The shaft takes a belt pulley's torque into a strain-wave reducer. A robot has two, at shoulder and elbow: 800 a year.

Positions along the axis, from the reducer's flange face, plus toward the pulley:

- Ball bearing 10 × 22 × 6 mm, −24 to −18; it locates the shaft.
- Loose spacer, 10 mm bore, −18 to −11.
- Wave generator's hub, 14 mm bore with a 4 mm keyway, −11 to 2.
- Lip seal 16 × 24 × 3 mm, 3.5 to 6.5, its lip at 4.25.
- Ball bearing 12 × 24 × 6 mm, 7 to 13; its outer ring floats.
- Pulley, 12 mm bore with a 4 mm keyway, 13 to 26.

Seal and second bearing arrive together in a cap pushed on from the pulley's end. Everything must be clamped without play from the two ends. Peak torque is 2.7 N m and top speed 5,900 rpm, reversing. Grease is on the reducer's side. The joint should run for years unopened.

One collar, 16 mm across from 2 to 7 mm, does most of the work. The hub is drawn against one side of it and bearing and pulley against the other, by an M4 screw in each end. The shaft stops 0.2 mm short of the parts at both ends, so the screws clamp them and not the shaft.

The collar is also the seal's track. At 5,900 rpm the lip runs at 5 m/s, so the track is induction-hardened and ground with the bearing journals. The cap slides on from the pulley's end, so the collar starts with a 25° cone, from 14.6 mm, that opens the lip. The lip then runs 1.25 mm behind the cone.

Keyseats are 4 mm wide and 2.5 mm deep. At the pulley this leaves 1.5 mm of steel over the M4 thread. Counting only a 7 mm core with a 4 mm hole, 2.7 N m gives 45 MPa, which is little for 42CrMo4. That steel also hardens well. The shaft is turned from both ends.

CAD program (build123d, mm):

```python
"""Input shaft."""

import math
from collections import namedtuple
from build123d import *

UPPER_ARM = 315
ELBOW_RISE = 30
FOREARM = 390
LEAD_IN = 0.5
SLIP, TIGHT = 0.04, 0.01  # half of SLIP comes off a hub seat's diameter; TIGHT only draws a journal's press fit, which is ground to k5: +0.001 to +0.007 at 10 mm, +0.001 to +0.009 at 12 mm
PITCH = {3: 0.5, 4: 0.7, 5: 0.8, 6: 1, 8: 1.25, 10: 1.5}
TAP_DRILL = {3: 2.5, 4: 3.3, 5: 4.2, 6: 5, 8: 6.8}
TURRET_LOW = 221
ARM_FLOOR = 64
MOTOR_BAY_X = -36
ELBOW_BACK = -58
ELBOW_NOSE = 66
TINE_FLOOR = 35
WRIST_FRONT = 37
ADAPTER_T = 8


def top(z, x=0, y=0): return Plane((x, y, z), (1, 0, 0), (0, 0, 1))


def under(z, x=0, y=0): return Plane((x, y, z), (1, 0, 0), (0, 0, -1))


def right(y, x=0, z=0): return Plane((x, -y, z), (1, 0, 0), (0, -1, 0))


def front(x, y=0, z=0): return Plane((x, y, z), (0, 1, 0), (1, 0, 0))


def back(x, y=0, z=0): return Plane((x, y, z), (0, -1, 0), (-1, 0, 0))


def spot(plane, u=0, v=0, w=0, turn=0):
    """The plane moved along its own axes, and turned about its normal."""
    return Plane(plane.location * Pos(u, v, w) * Rot(0, 0, turn))


Reducer = namedtuple("Reducer", "size ratio pitch body flange thick pcd count screw sink depth nose split mouth "
                                "hub hub_pcd hub_count hub_screw hub_thread hub_bore pilot pilot_high cover_bore grams")
REDUCERS = {
    "J1": Reducer("32 hollow", 50, 81, 112, 134, 8, 123, 12, 5, -52, 52, -48, -28, 4, 92, 78, 8, 6, 13, 40.2, 100, 5, 40.2, (1450, 450, 800, 650)),
    "J2": Reducer("25", 100, 63.5, 86, 101, 9, 94, 12, 4, 0, 36, -33, -23, 6, 64, 38, 10, 6, 12, 19.5, 68, -6, 68, (680, 220, 380, 190)),
    "J3": Reducer("20", 100, 51, 72, 86, 9, 79, 12, 3, 0, 30, -27, -18.5, 6, 54, 38, 8, 5, 11, 19.5, 56, -6, 56, (480, 130, 220, 120)),
    "J4": Reducer("17 hollow", 50, 43, 62, 76, 6, 69, 8, 3, 0, 24, -21, -12, 4, 50, 36, 8, 4, 10, 24, 50, 3, 44, (270, 75, 140, 60)),  # output rollers of size 20, for 91 N m of tilt
    "J5": Reducer("17 flat", 80, 42, 42, 56, 10, 49, 8, 3, 3, 8, -5, 0, 7, 32, 24, 8, 3, 6.5, 8.2, 30, 0, 10.2, (100, 25, 50, 50)),
    "J6": Reducer("14", 50, 35.5, 57, 57, 12, 49, 8, 3, -6, 10, -13, 0, 11, 40, 31.5, [14, 166, 194, 256, 284, 346], 3, 7, 11, 38, 2, 16, (140, 120, 95, 35)),
}
BEARINGS = {"Support": (6810, 50, 65, 7, 52), "Wrist": (6706, 30, 37, 4, 8), "Roll": (6805, 25, 37, 7, 22), "Tail": (6705, 25, 32, 4, 7),
            "Cap": (6901, 12, 24, 6, 11), "Tip": (6900, 10, 22, 6, 10)}  # number, bore, outside, width, grams; all sealed on both sides
SUPPORT_BEARING, WRIST_BEARING, ROLL_BEARING, TAIL_BEARING, CAP_BEARING, TIP_BEARING = (sizes[1:4] for sizes in BEARINGS.values())
SEALS = {"J2 lip": (86, 96, 6), "J3 lip": (72, 84, 6), "J4 lip": (62, 77, 5), "Input": (16, 24, 3), "Roll": (28, 35, 4), "Nose": (22, 28, 4)}
SEAL_CONE = (0.7, 1.5)
HUB_PROUD = 0.2  # a hub stands past its shaft's end, so that the end screw clamps it
Key = namedtuple("Key", "w length sunk")
KEY = Key(4, 10, 2.5)
SHAFT_WASHER = (4.3, 12, 1)
TIP_BEARING_Z = -24
WAVE_HUB = (-11, 2)
CAP_BEARING_Z = 7
INPUT_KEYS = [(14, -4.5), (12, 20)]
Belt = namedtuple("Belt", "pitch width back cord root corner deep flange screw")
HTD5, HTD3 = Belt(5, 9, 1.7, 0.57, 1.56, 0.5, 2.16, 1.5, 4), Belt(3, 6, 1.2, 0.38, 0.91, 0.3, 1.28, 1, 3)
BELT_PLAY = 0.5
Pulley = namedtuple("Pulley", "belt teeth bore key bears lock boss recess rim", defaults=(0, (), (), 2))
PULLEY_20, MOTOR_PULLEY_25 = Pulley(HTD5, 20, 14, 5, 9, 4, rim=0), Pulley(HTD5, 25, 14, 5, 9, 6)
PULLEY_25, PULLEY_40 = Pulley(HTD5, 25, 12, 4, 7.5, boss=((15.5, 4.5),), recess=(17, 3)), Pulley(HTD5, 40, 40, 4, 21.5)
PULLEY_28, WRIST_PULLEY_28 = Pulley(HTD3, 28, 8, 0, 3.5, 6), Pulley(HTD3, 28, 8, 2, 4.8, recess=(13, 1.5))
PULLEY_42 = Pulley(HTD3, 42, 25, 0, 12, 4, ((33, 4.5), (27, 1)), (34, 3))
Stage = namedtuple("Stage", "driver driven length rise")  # rise: from the motor's flange to the belt
STAGES = {"J1": Stage(PULLEY_20, PULLEY_40, 255, 14), "J2": Stage(MOTOR_PULLEY_25, PULLEY_25, 355, 18), "J3": Stage(MOTOR_PULLEY_25, PULLEY_25, 415, 18),
          "J4": Stage(PULLEY_28, PULLEY_42, 189, 6), "J5": Stage(PULLEY_28, WRIST_PULLEY_28, 360, 13)}
J5_PLATE_Y = 33


def tip_radius(pulley):
    return pulley.teeth * pulley.belt.pitch / math.tau - pulley.belt.cord


def pulley_width(pulley):
    return pulley.belt.flange + pulley.belt.width + 2 * BELT_PLAY


def centres(joint):
    """The distance between the shafts that the stock belt asks for."""
    driver, driven, length, _ = STAGES[joint]
    free = length - (driver.teeth + driven.teeth) * driver.belt.pitch / 2
    return (free + math.sqrt(free ** 2 - 8 * (tip_radius(driven) - tip_radius(driver)) ** 2)) / 4


J2_MOTOR_Z = math.sqrt(centres("J2") ** 2 - MOTOR_BAY_X ** 2)
J3_MOTOR_Z = UPPER_ARM - math.sqrt(centres("J3") ** 2 - MOTOR_BAY_X ** 2)
J4_MOTOR_Z, J5_MOTOR_X = ELBOW_RISE - centres("J4"), FOREARM - centres("J5")
MOTOR_AT = {"J1": top(128, -centres("J1")), "J2": right(ARM_FLOOR, MOTOR_BAY_X, J2_MOTOR_Z), "J3": right(ARM_FLOOR, MOTOR_BAY_X, J3_MOTOR_Z),
            "J4": spot(back(ELBOW_BACK, 0, J4_MOTOR_Z), turn=180), "J5": spot(right(J5_PLATE_Y, J5_MOTOR_X), turn=90), "J6": front(WRIST_FRONT)}
GEAR_AT = {"J1": top(TURRET_LOW), "J2": right(ARM_FLOOR), "J3": right(ARM_FLOOR, 0, UPPER_ARM),
           "J4": back(ELBOW_NOSE + REDUCERS["J4"].thick, 0, ELBOW_RISE), "J5": right(TINE_FLOOR, FOREARM),
           "J6": back(WRIST_FRONT + ADAPTER_T + REDUCERS["J6"].thick)}


def pulley_face(joint):
    """The flange's face of a reducer's pulley, along the reducer's z."""
    stage = STAGES[joint]
    return GEAR_AT[joint].to_local_coords(MOTOR_AT[joint].offset(stage.rise - BELT_PLAY + pulley_width(stage.driven)).origin).Z


def shaft_end(joint):
    return pulley_face(joint) - STAGES[joint].driven.recess[1] - HUB_PROUD


def key_seat(d, z, key=KEY):
    return spot(front(d / 2 - key.sunk, 0, z), turn=90)


KEY_SEATS = [key_seat(*sizes) for sizes in INPUT_KEYS]
Screws = namedtuple("Screws", "link spots d length grip through kind deeper", defaults=(0, "ISO4762", 0))
INPUT_END_SCREWS = Screws("arm", [under(TIP_BEARING_Z + HUB_PROUD), top(shaft_end("J2"))], 4, 10, HUB_PROUD + SHAFT_WASHER[2])


def polygon(points):
    return Face(Wire.make_polygon(points))


def turned(profile, plane=Plane.XY, mode=Mode.ADD):
    """A profile of (radius, height) revolved about the plane's normal."""
    revolve(plane * (Plane.XZ * polygon(profile)), Axis(plane.origin, plane.z_dir), mode=mode)


def thread_depths(screws):
    """How deep the thread and the tap drill go."""
    if screws.through:
        return screws.through, screws.through
    thread = math.ceil(2 * (screws.length - screws.grip + 1.5 * PITCH[screws.d])) / 2 + screws.deeper
    return thread, thread + math.ceil(4 * PITCH[screws.d]) / 2


def cutter(profile):
    return Solid.revolve(Plane.XZ * polygon(profile), 360, Axis.Z)


def tapped(*sets):
    for screws in sets:
        r, core, (thread, drill) = screws.d / 2, TAP_DRILL[screws.d] / 2, thread_depths(screws)
        end = [(0, -thread)] if screws.through else [(core, -thread), (core, -drill), (0, -drill - core * math.tan(math.radians(20)))]
        hole = cutter([(0, 0.2), (r, 0.2), (r, -thread), *end])
        add([s * hole for s in screws.spots], mode=Mode.SUBTRACT)


def broken(profile):
    """A turned profile (radius, height[, chamfer]) with its chamfers cut."""
    points = []
    for before, (r, z, *size), after in zip(profile[-1:] + profile, profile, profile[1:] + profile):
        corner = Vector(r, z)
        points += [corner + (Vector(*other[:2]) - corner).normalized() * size[0] for other in (before, after)] if size else [corner]
    return [(p.X, p.Y) for p in points]


def input_shaft_profile():
    tip, wave, journal, end = (TIP_BEARING[0] + TIGHT) / 2, (INPUT_KEYS[0][0] - SLIP / 2) / 2, (CAP_BEARING[0] + TIGHT) / 2, (INPUT_KEYS[1][0] - SLIP / 2) / 2
    (low, high), collar, past = (s.origin.Z for s in INPUT_END_SCREWS.spots), SEALS["Input"][0] / 2, CAP_BEARING_Z + CAP_BEARING[2]
    step = WAVE_HUB[0] + HUB_PROUD
    return broken([(0, low), (tip, low, LEAD_IN), (tip, step), (wave, step, LEAD_IN), (wave, WAVE_HUB[1]), (collar, WAVE_HUB[1]),
                   (collar, CAP_BEARING_Z - SEAL_CONE[1]), (collar - SEAL_CONE[0], CAP_BEARING_Z),
                   (journal, CAP_BEARING_Z), (journal, past), (end, past + 0.5), (end, high, LEAD_IN), (0, high)])


def keyseats(seats, key=KEY):
    with BuildSketch(*seats) as sketch:
        SlotOverall(key.length, key.w)
    extrude(sketch.sketch, key.w, mode=Mode.SUBTRACT)


with BuildPart() as shaft:
    turned(input_shaft_profile())
    keyseats(KEY_SEATS)
    tapped(INPUT_END_SCREWS)

result = shaft.part
```
